The floor roller of a robot vacuum cleaner turns at 1,200 rpm (in the model, from z toward x), takes up to 0.145 N m when it jams, and must lead dirt from its whole width to a port 64 mm wide at its middle; this part is its body, 50,000 a year. Measured from the middle of its axis, end plugs with spigots 11.94 mm across and 7 mm long close it at 68 mm on each side. It carries two soft blades, 130 mm long and 1.8 mm thick, whose tips reach a radius of 19.4 to 20.0 mm along their vee and whose barbed pegs, 1.6 mm thick, stand 16, 33 and 50 mm from the middle, and between them rows of stapled bristle tufts, 2.5 mm thick, that reach a radius of 20 mm.

Blades and tufts both run in shallow vees whose ends lead, so each pass pushes dirt toward the middle. The blades lie opposite each other, and two rows of 17 tufts, 8 mm apart, run a quarter turn away.

A tube of 21 mm with a 12 mm bore leaves 4.5 mm of wall. The tufts need that: their holes are 3.2 mm deep plus the drill's tip, and stay blind by about 0.6 mm, so the staples have a floor and no dirt gets inside. Each blade sits in a groove 1.5 mm wide at its floor, which pinches its 1.8 mm foot. Raised rails make the groove 3.2 mm deep, and the barbed pegs pass through the wall and catch in the bore.

It is moulded in ABS, parted along the axis, with a core from each end; the bore narrows to the middle, so the plugs fit at its widest place. The tuft holes point in many directions and are drilled afterwards. Upright walls in the blade grooves would drag on the steel over their 3.2 mm, so they have a draft of 0.55 degrees a side, which opens the groove to 1.56 mm at the rail's top and still pinches the foot.

The model, in build123d:

```python
"""Roller core."""

import math
from functools import cache
from build123d import *

DRAFT = 0.7
PIN_DRAFT = 0.55
CORE_D = 21
CORE_BORE = 12
CORE_HALF = 68
BLADE_HALF = 65
BLADE_V = 4.5
BLADE_ROOT = 8.8
RAIL_TOP = 12
BLADE_GROOVE = 1.5
BLADE_PEG, BLADE_PEGS = 1.6, [side * y for side in (-1, 1) for y in (16, 33, 50)]
TUFT_D = 2.5
TUFT_DEPTH = 3.2
TUFT_PITCH = 8
TUFT_V = 26
TUFTS = [(side + TUFT_V * (1 - abs(k) / 4), k * TUFT_PITCH) for side in (0, 180) for k in range(-8, 9)]  # angle, place along the axis; the ends lead, like the blades', and gather dirt to the middle
SIDES = (1, -1)  # left, right
CUT = Mode.SUBTRACT


def tan(degrees):
    return math.tan(math.radians(degrees))


def disc(d, at=(0, 0)):
    with BuildSketch() as s:
        with Locations(at):
            Circle(d / 2)
    return s.sketch


def discs(d, places):
    return [disc(d, at) for at in places]


def poly(points, r=0, rounded=None):
    """A polygon; r rounds all its corners, or those listed."""
    clockwise = sum(a[0] * b[1] - a[1] * b[0] for a, b in zip(points, [*points[1:], points[0]])) < 0
    with BuildSketch() as s:
        Polygon(*(points[::-1] if clockwise else points), align=None)
        if r:
            fillet([v for v in s.vertices() if rounded is None or any(math.dist((v.X, v.Y), points[k]) < 0.01 for k in rounded)], r)
    return s.sketch


def drawn(outline, start, end, taper=DRAFT, along="z", r=0):
    """An outline extruded from start to end, narrowing by the taper; r rounds the end's edges. It lies in (x, y), (y, z) or (x, z) for along z, x or y."""
    plane, way = {"z": (Plane.XY, 1), "x": (Plane.YZ, 1), "y": (Plane.XZ, -1)}[along]
    base, up = plane.offset(way * start), math.copysign(1, way * (end - start))
    pull = Plane(base.origin, z_dir=base.z_dir * up)
    solid = extrude(base * outline, abs(end - start), dir=pull.z_dir, mode=Mode.PRIVATE).solid()
    solid = solid.draft([f for f in solid.faces() if abs(f.normal_at().dot(pull.z_dir)) < 0.5], pull, taper) if taper else solid
    return solid.fillet(r, solid.faces().sort_by(Axis(pull.origin, pull.z_dir))[-1].edges()) if r else solid


def prism(outlines, start, end, taper=DRAFT, along="z", mode=Mode.ADD, r=0):
    """Adds drafted extrusions to the part in hand, or cuts them from it."""
    add([drawn(outline, start, end, taper, along, r) for outline in (outlines if isinstance(outlines, list) else [outlines])], mode=mode)


def lathe(points, degrees=360):
    """A profile (radius, z) revolved about z."""
    return revolve(Plane.XZ * poly(points), Axis.Z, degrees, mode=Mode.PRIVATE).solid()


def blade_x(y):
    return BLADE_V * (2 * abs(y) / BLADE_HALF - 1)


def chevron(width, half=BLADE_HALF):
    """A blade's V, seen from the blade's tip."""
    line = [(blade_x(y), y) for y in (-half, 0, half)]
    return poly([(x + width / 2, y) for x, y in line] + [(x - width / 2, y) for x, y in line[::-1]])


def tuft_place(angle, y):
    """Its z points out of the roller's core."""
    return Pos(0, y, 0) * Rot(0, 90 - angle, 0)


def core_bore(side):
    return drawn(disc(CORE_BORE), side * CORE_HALF, 0, PIN_DRAFT, "y")


@cache
def make_roller_core(drilled=True):
    rail = drawn(chevron(4.6, BLADE_HALF + 1.2), RAIL_TOP - 4.7, RAIL_TOP, 2)
    groove = drawn(chevron(BLADE_GROOVE, BLADE_HALF + 0.1), BLADE_ROOT, RAIL_TOP, -PIN_DRAFT)  # widens outward, so that the steel draws out
    r, bottom = TUFT_D / 2, CORE_D / 2 - TUFT_DEPTH
    hole = lathe([(0, bottom - r / tan(59)), (r, bottom), (r, CORE_D), (0, CORE_D)])  # blind, for a stapled tuft
    with BuildPart() as p:
        prism(disc(CORE_D), -CORE_HALF, CORE_HALF, 0, "y")
        with Locations(Rot(0, 0, 0), Rot(0, 180, 0)):
            add(rail)
            add(groove, mode=CUT)
            prism(discs(BLADE_PEG + 0.2, [(blade_x(y), y) for y in BLADE_PEGS]), RAIL_TOP, 2, PIN_DRAFT, mode=CUT)
        add([core_bore(side) for side in SIDES], mode=CUT)
        if drilled:
            with Locations(*[tuft_place(*at) for at in TUFTS]):
                add(hole, mode=CUT)
    return p.part


result = make_roller_core()
```
